This bracket carries a powered prosthetic arm on the side of a plastic chest socket; one is needed a year. Measure from the arm's vertical swivel axis and the bracket's top face. The swivel's round base, 56 mm across, sits on top, with four M4 threads on a 17 mm radius at 45° to the socket's face. The socket's flat is 42 mm from the axis, 50 wide and 40 high, centred 19 below the top. Its four bolt holes for M4 lie 11 to each side, 13 and 29 down; the bolts come from the wearer's side. A lock barrel with an M8 × 0.5 thread enters from below, 25 mm from the axis toward the socket, and its housing, 17 across, hangs beneath. With the arm held out level the moment is 18 N m, and the hand is 650 mm away. Use is indoors, close to the body.

The load wants stiffness more than strength. A bare 6 mm shelf, 44 wide, has 22 mm free between the leg and the nearest base screws. It would turn by 18,000 × 22 / (69,000 × 792) = 0.007 rad, nearly 5 mm at the hand. Two 4 mm gussets along the edges stop that and leave the middle open for the lock.

The lock's housing reaches to 33.5 mm from the axis, so the leg can be 8 thick and clear it by 0.5. The leg is tapped M4 right through. The upper bolts carry 18,000 × 23 / (2 × (23² + 7²)) = 360 N each, which M4 threads in aluminium bear easily.

One bracket does not pay for a casting, and welding would warp the two faces. I mill it from solid 6061: pocket between the gussets with 5.5 mm corners, sloping gusset edges, and a shelf rounded at its outer corners to follow the base.

CAD program (CadQuery, mm):

```python
"""Angle bracket."""

import cadquery as cq

CLEARANCE = {1.6: 1.8, 2: 2.4, 2.5: 2.9, 3: 3.4, 4: 4.5}
PAD_X = -42
SWIVEL_D = 56
SHELF, LEG, BRACKET_HALF, BRACKET_DROP, GUSSET = 6, 8, 22, 36, 4
BRACKET_BOLTS = [(y, z) for y in (-11, 11) for z in (-13, -29)]
BASE_SCREW_R = 17
LOCK_R = 25

r, inner = SWIVEL_D / 2, BRACKET_HALF - GUSSET

bracket = (
    cq.Workplane("XY", origin=(PAD_X, 0, -BRACKET_DROP))
    .box(r - PAD_X, 2 * BRACKET_HALF, BRACKET_DROP, centered=(False, True, False))
    .edges("|Z and >X")
    .fillet(20)
)

slope = (
    cq.Workplane("XZ")
    .polyline([(PAD_X + LEG + 6, -BRACKET_DROP), (r + 5, -BRACKET_DROP), (r + 5, -SHELF), (6, -SHELF)])
    .close()
    .extrude(30, both=True)
    .edges(cq.selectors.NearestToPointSelector((6, 0, -SHELF)))
    .fillet(10)
)

pocket = (
    cq.Workplane("XY", origin=(PAD_X + LEG, 0, -BRACKET_DROP))
    .box(40 - PAD_X - LEG, 2 * inner, BRACKET_DROP - SHELF, centered=(False, True, False))
    .edges("|Z")
    .fillet(5.5)
)

bracket = bracket.cut(slope).cut(pocket)

bracket = (
    bracket.faces(">Z")
    .workplane(origin=(0, 0, 0))
    .polarArray(BASE_SCREW_R, 45, 360, 4)
    .hole(CLEARANCE[4], SHELF)
    .faces(">Z")
    .workplane(origin=(0, 0, 0))
    .pushPoints([(-LOCK_R, 0)])
    .hole(8, SHELF)  # M8 x 0.5
)

bolts = (
    cq.Workplane("YZ", origin=(PAD_X, 0, 0))
    .pushPoints(BRACKET_BOLTS)
    .circle(4 / 2)
    .extrude(LEG + 0.5)
)  # M4

result = bracket.cut(bolts)
```
